A floor sensor on a line-following robot must see light from the floor and none straight from the lamp beside it. The sensor is 5 mm across with a 5.7 mm flange, and hangs from a circuit board with its flat face 7 mm below the board; the lamp, with a 5.8 mm flange, stands 7 mm away, centre to centre, and reaches 8.6 mm down. The floor is 12 mm below the board and may have joints 0.5 mm high. Pupils fit the shield by hand after soldering, and 1,800 are needed a year.

A plain tube round the sensor is enough, so I cut black silicone sleeving to length. Silicone stretches over the 5.7 mm flange and grips it, so the sleeve needs no glue and comes off again.

The bore is 5 mm and the wall 0.8 mm. That makes 6.6 mm outside, which leaves 7 − 3.3 − 2.9 = 0.8 mm to the lamp's flange.

The length is 8 mm. The sleeve starts at the board, so no light enters behind the sensor, and it ends 1 mm beyond the sensor's face to hide it from the lamp. It stays 4 mm above the floor, well clear of the joints.

The model, in build123d:

```python
"""Light shield."""

from build123d import *

SHIELD_D = 6.6
SHIELD_WALL = 0.8
SHIELD_L = 8
BASE = (Align.CENTER, Align.CENTER, Align.MIN)

with BuildPart() as part:
    Cylinder(SHIELD_D / 2, SHIELD_L, align=BASE)
    Hole(SHIELD_D / 2 - SHIELD_WALL)

result = part.part
```
